An air cylinder parks a manipulator's tool by pressing a friction lining up against a disc, and this part carries the lining on the piston rod. The rod is 16 mm in diameter, with an M10 thread 16 deep in its end. With the rod drawn in, the disc's underside is 25 mm above that end. The lining is 28 mm across and 4 thick and is glued on. It should rest 1.5 mm clear of the disc. At 8 bar the 50 mm piston pushes with 1.57 kN, and a friction of 0.4 drags the lining sideways with 0.63 kN. Nothing else guides it. Side plates stand 35 mm either side of the centre. One per machine, 60 a year.

The height follows from the gap: 25 − 4 − 1.5 = 19.5 mm. The head is 30 across, which leaves a 1 mm rim round the lining and plenty of room to the side plates.

It is turned in one piece with its M10 stud from S355 bright bar, milled with two spanner flats, then zinc plated. A separate stud could work loose under the lining. The thread has a short relief at the shoulder, so the flat base seats fully on the rod's end and the thrust doesn't pass through the thread.

Drag at the lining's face tips the pad with 0.63 kN × 23.5 mm = 15 N m. The thrust itself, on the rod's 8 mm radius, holds back 12.6 N m of that. The tightened stud, 12 long overall, must cover the small remainder. A plain round head would give a spanner no hold, and leave those 2 N m or so to a stud that is only hand-tight. So the head has two flats 27 mm across, from its base to 12 mm up; the 7.5 mm above them stays round and carries the whole lining. A second spanner holds the rod while the pad is tightened.

CAD program (CadQuery, mm):

```python
"""Tool brake pad."""

import cadquery as cq

LINING_T = 4
PAD_GAP = 1.5
TOOL_BRAKE = dict(bore=50, side=65.5, length=55, holes=23.25, hole=8, rod=16, thread=10)  # ISO 21287
BRAKE_PAD_D = 30
PAD_FLATS, PAD_FLATS_H = 27, 12  # for a spanner, from the head's base up
BRAKE_ROD_OUT = 8
HOUSING_H = 142
YOKE_Z = -248
TOOL_DISC_Z = -HOUSING_H - 10
CALIPER_BASE_T = 8

PITCH = {4: 0.7, 5: 0.8, 6: 1, 8: 1.25, 10: 1.5, 12: 1.75, 16: 2, 20: 2.5}


def pad(height, d=BRAKE_PAD_D, size=10, edge=0.8):
    """A round head on a threaded stud, with an undercut between them."""
    r, stud = d / 2, size / 2
    undercut = round(size - 1.5 * PITCH[size], 1) / 2
    return (
        cq.Workplane("XZ")
        .polyline([
            (0, -12),
            (stud - edge, -12),
            (stud, -12 + edge),
            (stud, -3.15 - edge),
            (stud - edge, -3.15),
            (undercut, -3.15),
            (undercut, 0),
            (r - edge, 0),
            (r, edge),
            (r, height - edge),
            (r - edge, height),
            (0, height),
        ])
        .close()
        .revolve(360, (0, 0, 0), (0, 1, 0))
    )


TOOL_PAD_H = TOOL_DISC_Z - PAD_GAP - LINING_T - BRAKE_ROD_OUT - TOOL_BRAKE["length"] - CALIPER_BASE_T - YOKE_Z

flats = (
    cq.Workplane("XY")
    .pushPoints([(0, side * (PAD_FLATS + BRAKE_PAD_D) / 2) for side in (-1, 1)])
    .rect(BRAKE_PAD_D, BRAKE_PAD_D)
    .extrude(PAD_FLATS_H)
)

result = pad(TOOL_PAD_H).cut(flats)
```
